Disposable 1000 microlitre pipette tips are picked up by pressing this part into them, and air must pass through it between cylinder and tip without leaking. Take the cylinder's lower face as datum. It has an M6 hole on the axis, threaded 9 mm deep. The tips fit a standard taper: 6.8 mm at its lower end, 54 mm below datum, growing by 0.07 mm per mm over 13 mm. An ejector sleeve with an 8.25 mm bore surrounds the part from datum to 44 mm below, and slides 6 mm down along it. It is fitted after this part. Picking up a tip takes up to 40 N along the axis, once for each sample. The part is wiped with ethanol and lit by UV. One goes into each of 200 machines a year.

The taper seals by metal against soft plastic, so it must be smooth and concentric with the shaft. Turning gives both, and 303 stainless cuts cleanly and takes ethanol. A 0.5 mm chamfer starting at 5.8 mm leads into the tip.

Above the taper the shaft is 8 mm, which leaves the ejector 0.125 mm a side: free to slide, yet well guided. The shaft's top is a shoulder that seats on the cylinder and takes the 40 N, so the thread doesn't. The M6 thread goes in with sealant.

The air bore is 3.2 mm. At the 4.7 mm thread relief it leaves a wall of 0.75 mm, so I don't make it wider. The part is 61 mm long, about 19 bore diameters, and is therefore drilled from both ends.

Two flats 7 mm apart, just below the shoulder, take a spanner. They lie within the shaft's diameter, so the ejector slides over them.

The part in OpenSCAD (millimetres):

```openscad
// Tip cone. z points up; the datum, the cylinder's lower face, is at z = 66.

$fn = 96;

CYLINDER_Z = [66, 136];
CONE_END = 12;
SIDES = [1, -1];
eps = 0.01;

// Revolves the points [diameter, z] about z.
module turned(profile) {
    rotate_extrude()
        polygon([for (p = profile) [p[0] / 2, p[1]]]);
}

top = CYLINDER_Z[0];
taper = [for (z = [0.5, 13]) [6.8 + 0.07 * z, CONE_END + z]];

// tip cone 1000 with a lead-in; its thread goes in with sealant
difference() {
    turned([
        [3.2, CONE_END],
        [5.8, CONE_END],
        each taper,
        [8, CONE_END + 13.5],
        [8, top],
        [4.7, top],
        [4.7, top + 2],
        [6, top + 2],
        [6, top + 6.5],
        [5, top + 7],
        [3.2, top + 7]
    ]);

    // flats for a 7 mm spanner
    for (s = SIDES)
        translate([s * 4.25 - 0.75, -4, top - 5])
            cube([1.5, 8, 5 + eps]);
}
```
